- Job: the base of a small stepper motor that stands upright on a shelf and drives a turntable by a closed belt.
- Datum: the motor's axis, on the shelf's top. x runs away from the turntable, z up.
- Motor: 42 mm square, 28 mm long, shaft up. Only its front cap is threaded. It can be held by its back with two long M3 screws, at (15.5, −15.5) and (−15.5, 15.5); its other two screws keep it together.
- Shelf: printed plastic, 17.5 mm thick, with three slots along x: 5.5 mm wide on the axis, 6 mm wide at the two screws.
- The motor must slide 5 mm inward to put the belt on and 1.5 mm outward to tighten it, stay square, and be locked from below.
- Belt: 52 mm above the shelf; pulls 8 N, at stall 22 N.
- Dry room; 5 a year.

The motor has no threads at its back, so it needs a plate that stays screwed to it and takes the clamping. I make it as large as the motor, 42 x 42 mm with 3 mm corners, from 3.04 mm 5052-H32, laser-cut. A printed plate couldn't hold a clinched stud.

Two 3.4 mm holes on the diagonal take the long M3 screws from below. Their 5.5 mm heads hang into the shelf's 6 mm slots and keep the motor square as it slides.

The hole in the middle is for a self-clinching M5 stud, which can't turn while the nut is tightened from under the shelf. It is drilled after the laser, as a clinched stud needs a true hole. At 35 mm the stud passes the shelf, a thick washer and a locknut.

At stall the belt tips the motor with 22 x 52 = 1,140 N·mm. Over the 21 mm from stud to edge that takes 54 N of clamping, a small part of what an M5 gives.

CAD program (FreeCAD, mm):

```python
"""Motor foot. Stays screwed to the motor, and slides with it on the shelf"""

import FreeCAD as App
import Part
from FreeCAD import Vector

SIDES = (1, -1)
m3_clear = 3.4
plate_t = 3.04
motor_w = 42
motor_holes = 31
carriage_r = 3
stud_d = 5
motor_ties = [(s * motor_holes / 2, -s * motor_holes / 2) for s in SIDES]  # the two of a motor's four screws that also hold it by its back

plate = Part.makeBox(motor_w, motor_w, plate_t, Vector(-motor_w / 2, -motor_w / 2, 0))
corners = [e for e in plate.Edges if abs(e.CenterOfMass.z - plate_t / 2) < 1e-6]
plate = plate.makeFillet(carriage_r, corners)

holes = [Part.makeCylinder(m3_clear / 2, plate_t + 2, Vector(x, y, -1)) for x, y in motor_ties]
holes.append(Part.makeCylinder(stud_d / 2, plate_t + 2, Vector(0, 0, -1)))

result = plate.cut(holes)
Part.show(result)
```
